- Keeps a stack of pouch cells, 10.8 kg, from lifting inside a drone's battery, also when the battery is turned over.
- It fills the space between a flat plastic sheet on the cells and the flat floor of the lid above, 5.3 apart. That height varies a little, as cells do.
- Datum: the battery's upright middle axis. The underside of the lid's floor runs from x -39 to 50 and y -82 to 82.
- Two screws hang from that floor at x 0, y ±65, each with a washer 20 across; heads and washers reach 4.6 down.
- The cells mustn't be pressed at single points.
- 200 a year.

Something soft must take up the spread in cell height and still push when the battery is upside down. Foam 8 mm thick, squeezed to 5.3, does both: it keeps a third of its height in reserve.

The pad is 72 × 158 mm, nearly the full length of the lid's floor, and it lies centrally on the stack. Soft closed-cell foam, squeezed by a third, pushes with some 0.03 MPa, or 320 N on 10,700 mm²: three times the 106 N that the cells weigh. Inverted, that weight adds 0.01 MPa. Some 0.04 MPa, spread evenly, presses no place on a pouch hard. A foam that pushes with less than 0.01 MPa at this squeeze wouldn't hold the cells.

Two 21 mm holes go right through at y ±65. Without them the foam under the screw heads would be crushed to 0.7 mm, and would press there on the cells.

It is a flat shape, cut from sheet by laser without a tool.

The part in CadQuery (millimetres):

```python
"""Top pad. Holds the cells down under the floor of the lid's well"""

import cadquery as cq

PAD_T = 8
WELL_X = (-36, 47)
WELL_L = 158
HANDLE_SPAN = 130
HANDLE_WASHER_D = 20
BOTH = (1, -1)

HANDLE_FEET = [(0, s * HANDLE_SPAN / 2) for s in BOTH]

result = (
    cq.Workplane("XY")
    .box(-2 * WELL_X[0], WELL_L, PAD_T, centered=(True, True, False))
    .faces(">Z")
    .workplane(origin=(0, 0, PAD_T))
    .pushPoints(HANDLE_FEET)
    .hole(HANDLE_WASHER_D + 1)
)
```
